- Floor of a lifting arm that carries a tool frame behind a rail and is lifted ahead of it. One a year.
- Datum: midway between two vertical guide rails; y to the rear.
- Guides: plates 10 x 48 mm stand on it, outer faces at x = ±88, with M5 threads at x = ±83, y = ±7.5. The steel guide blocks on those faces reach 2 mm below the floor's top.
- Four flanged ball bushings, 28 mm body, at x = ±25, y = −152 and −68, true to 0.02 mm. M4 screws on 22 x 31.
- A 21 mm rod coupler passes at (0, −110), two 4 mm tubes at (0, −138). The tubes' clips hang under it on M6 screws at (34, −7) and (34, −104).
- M5 screws in the table below, at (4, −178), (4, −142), (−4, −78) and (−4, −42), are tightened from above, through the floor.
- Two walls, 8 x 35 mm, stand along it at x = ±46, with M4 threads every 75 mm from y = −190 to 185. A cross rib between them at y = 143 has M4 threads at x = ±25.
- Tool frame: M6 shoulder screws at x = ±30, y = 80 and 200. An M6 clamp stud at (0, 200) moves 10 mm either way in y.
- Load: 100 N up at y = 260.
- Our mill vise opens to 125 mm.

The bushings decide how this is made. Their four seats must match the posts within 0.02 mm, so seats, holes and outline are cut in one clamping. At 175 mm over its wings the plate is too wide for the vise; I take 10 mm 6061-T6 tooling plate, flat as bought, and leave its faces alone.

The body is 104 mm wide, from y = −200 to 220, to hold bushings, walls and hangers. Wings 48 mm long reach out to the guides' plates. Flush with the plates' outer faces they would fill the whole 176 mm between the guide blocks, with no clearance where the blocks reach 2 mm below the floor's top. So each wing ends 0.5 mm short of its block, for 175 mm over both.

At the wall screw beside the rear window, 100 N x 225 mm acts on at least 46 x 10² / 6 = 767 mm³. That is 29 MPa, even without the walls. The window, 42 x 100 mm, takes out 0.11 kg. The coupler has a 28 mm hole and the tubes 20 mm. A slot gives the clamp stud its 10 mm either way.

CAD program (build123d, mm):

```python
"""Arm floor."""

from build123d import *

DOWN = (0, 0, -1)
BOTH = (-1, 1)
HANGING = (Align.CENTER, Align.CENTER, Align.MAX)
CLEARANCE = {3: 3.4, 4: 4.5, 5: 5.5, 6: 6.6, 8: 9.0}
COUNTERBORE = {4: 8, 5: 10, 6: 11}
SUNK = {4: 4.5, 5: 5.5, 6: 6.5}
LEAD_IN, REAM_STOCK, INSIDE_R = 0.5, 0.2, 7
PLATE_T = 10
FRONT_Y = -110
BLOCK_W = 48
BLOCK_H = 40
SHAFT_SPAN = 100
PILLOW_HOLES = (60, 36)
PILLOW_SHIFT = 26
UPRIGHT_GAP = 256
ACCESS_D = 7  # holes that let a straight driver through
POST_GRID = (50, 84)
SLIDER_L = 57
SLIDER_PLAY = 0.4
LUG_X = -4
LUG_SPAN = 36
LUG_PITCH = SLIDER_L + SLIDER_PLAY + PLATE_T
SLIDER_X = LUG_X + LUG_PITCH / 2
BUSHING_D = 28
BUSHING_HOLES = (22, 31)
FLOOR_W, ARM_FRONT, ARM_BACK = 104, -200, 220
WING_SPAN = UPRIGHT_GAP - 2 * BLOCK_H
WING_PLAY = 0.5  # between each wing's end and its guide block
FLOOR_WINDOW, WINDOW_Y = (42, 100), 74
ROD_WAY_D, TUBE_WAY_D, TUBE_WAY_Y = 28, 20, -138
WALL_T = 8
TRAY_W = 84
WALL_X = (TRAY_W + WALL_T) / 2
WALL_SCREW_YS = [-190 + 75 * k for k in range(6)]
RIB_Y, RIB_SCREW_X = 143, 25
PLATE_SCREW_Y = 7.5
WING_KNOB_Y = 200
HANGER_GRID = (60, 120)
HANGER_Y = 140
Y_SETTING = 10
ARM_CLIP_XY = [(34, -7), (34, -104)]


def grid(along_x, along_y, x=0, y=0):
    """The four corners of a hole pattern about (x, y)."""
    return [(x + i * along_x / 2, y + j * along_y / 2) for i in BOTH for j in BOTH]


PILLOW_XY = (-PILLOW_SHIFT, -SHAFT_SPAN / 2)
PILLOW_SCREW_XY = grid(*PILLOW_HOLES, *PILLOW_XY)
LUG_SCREW_XY = grid(LUG_PITCH, LUG_SPAN, SLIDER_X, SHAFT_SPAN / 2)
POST_XY = grid(*POST_GRID)
BUSHING_SCREW_XY = [hole for x, y in POST_XY for hole in grid(*BUSHING_HOLES, x, y + FRONT_Y)]
TRAY_SCREW_XY = [(s * WALL_X, y) for s in BOTH for y in WALL_SCREW_YS] + [(s * RIB_SCREW_X, RIB_Y) for s in BOTH]
PLATE_SCREW_XY = grid(WING_SPAN - PLATE_T, 2 * PLATE_SCREW_Y)
HANGER_XY = grid(*HANGER_GRID, 0, HANGER_Y)


def facing(point, way, along=None):
    """A place whose z points that way, and whose x points along."""
    return Plane(point, x_dir=along, z_dir=way).location


def holes(points, way, d, depth):
    """Plain holes into the face that looks that way."""
    with Locations(*[facing(p, way) for p in points]):
        Cylinder(d / 2, depth, align=HANGING, mode=Mode.SUBTRACT)


def counterbored(points, way, size, through, sunk=None):
    """Clearance holes that sink a socket screw's head."""
    holes(points, way, CLEARANCE[size], through)
    holes(points, way, COUNTERBORE[size], sunk or SUNK[size])


def sunk_cones(points, way, d, mouth):
    """90 degree cones at the mouths of holes."""
    with Locations(*[facing(p, way) for p in points]):
        Cone(d / 2, mouth / 2, (mouth - d) / 2, align=HANGING, mode=Mode.SUBTRACT)


def seats(points, way, d, depth, blind=False):
    """H7 holes with a lead-in; blind ones are drilled a little deeper than they are reamed."""
    if blind:
        holes(points, way, d - REAM_STOCK, depth + 1)
    holes(points, way, d, depth)
    sunk_cones(points, way, d, d + 2 * LEAD_IN)


with BuildPart() as floor:
    with BuildSketch():
        with Locations((0, ARM_FRONT)):
            Rectangle(FLOOR_W, ARM_BACK - ARM_FRONT, align=(Align.CENTER, Align.MIN))
        Rectangle(WING_SPAN - 2 * WING_PLAY, BLOCK_W)
        fillet(vertices().sort_by_distance((0, 0))[:4], INSIDE_R)  # round for the cutter
        with Locations((0, WING_KNOB_Y)):
            SlotCenterToCenter(2 * Y_SETTING, CLEARANCE[6], rotation=90, mode=Mode.SUBTRACT)
        with Locations((0, WINDOW_Y)):
            RectangleRounded(*FLOOR_WINDOW, INSIDE_R, mode=Mode.SUBTRACT)
    extrude(amount=PLATE_T)
    seats([(x, y + FRONT_Y, 0) for x, y in POST_XY], DOWN, BUSHING_D, PLATE_T)
    holes([(0, FRONT_Y, 0)], DOWN, ROD_WAY_D, PLATE_T)
    holes([(0, TUBE_WAY_Y, 0)], DOWN, TUBE_WAY_D, PLATE_T)
    holes([(x, y + FRONT_Y, 0) for x, y in PILLOW_SCREW_XY + LUG_SCREW_XY if abs(x) < FLOOR_W / 2], DOWN, ACCESS_D, PLATE_T)
    holes([(x, y, 0) for x, y in BUSHING_SCREW_XY], DOWN, 4, PLATE_T)
    holes([(x, y, 0) for x, y in HANGER_XY + ARM_CLIP_XY], DOWN, 6, PLATE_T)
    counterbored([(x, y, 0) for x, y in TRAY_SCREW_XY], DOWN, 4, PLATE_T)
    holes([(x, y, 0) for x, y in PLATE_SCREW_XY], DOWN, CLEARANCE[5], PLATE_T)

result = floor.part
```
